- Core of a sprung plastic wheel, which is moulded round it. Each robot has four wheels, so 800 a year.
- Datum: the wheel's middle plane, outward positive.
- The plastic covers it from −13.5 to +10 mm. The mould has to hold it by at least 1 mm at each end.
- It turns on a fixed 18 mm stub, between thrust faces at −15.4 and +11.2.
- Inside it go a plain bush, 20 mm outside and 20 long, and at each end a sealing ring, 24 mm outside and 3 wide.
- Load: 4 kN radially in a landing, and side pushes in turns. Driving torque goes straight into the plastic, not through this part.
- Wet sand and salt water.

Everything about this piece is round, so it is turned from 7075 bar and anodised. It is 26.4 mm long, which leaves 0.1 mm of float at each thrust face. It stands out of the plastic by 1.8 and 1.1 mm, where the mould holds it.

The bore is 20 mm for the bush, with a 24 mm seat 3.2 mm deep at each end for the sealing rings. On the bush the landing makes 4000 / (18 x 20) = 11 MPa.

A plain cylinder would rely on the bond alone when the wheel is pushed sideways. So the outside is 27 mm only on a 5 mm land at each end and 24 mm between them. The plastic fills this waist and is locked by its shoulders. The wall stays 2 mm round the bush and 1.5 mm round the sealing rings.

The model, in OpenSCAD:

```openscad
// Wheel hub.

$fn = 96;

TRACK_X = 85;
STUB_D = 18;
WHEEL_BUSH_L = 20;
WIPER_D = 24;
WIPER_SEAT = 3.2;
THRUST_X = 68.6;
THRUST_T = 1;
END_FLOAT = 0.1;
NAVE_X = THRUST_X + THRUST_T + END_FLOAT;
NAVE_L = WHEEL_BUSH_L + 2 * WIPER_SEAT;
NAVE_D = 27;
NAVE_LAND = 5;

// The [radius, z] corners of a turned outline. A step is diameter, length and the chamfers at its two ends.
function stepped(steps, start = 0, bore = false, i = 0) =
    i == len(steps) ? [] :
    let (
        way = bore ? 1 : -1,
        r = steps[i][0] / 2,
        end = start + steps[i][1],
        first = steps[i][2],
        last = steps[i][3]
    )
    concat(
        first > 0 ? [[r + way * first, start], [r, start + first]] : [[r, start]],
        last > 0 ? [[r, end - last], [r + way * last, end]] : [[r, end]],
        stepped(steps, end, bore, i + 1)
    );

NAVE_OUT = stepped([
    [NAVE_D, NAVE_LAND, 0.3, 0],
    [NAVE_D - 3, NAVE_L - 2 * NAVE_LAND, 0, 0],
    [NAVE_D, NAVE_LAND, 0, 0.3]
], start = NAVE_X - TRACK_X);
NAVE_IN = stepped([
    [WIPER_D, WIPER_SEAT, 0.3, 0],
    [STUB_D + 2, WHEEL_BUSH_L, 0.4, 0.4],
    [WIPER_D, WIPER_SEAT, 0, 0.3]
], start = NAVE_X - TRACK_X, bore = true);

// What is revolved about z: between a turned outline and a bore.
module half_section(outside, inside) {
    polygon(concat(outside, [for (i = [len(inside) - 1 : -1 : 0]) inside[i]]));
}

module hub() {
    rotate_extrude() half_section(NAVE_OUT, NAVE_IN);
}

hub();
```
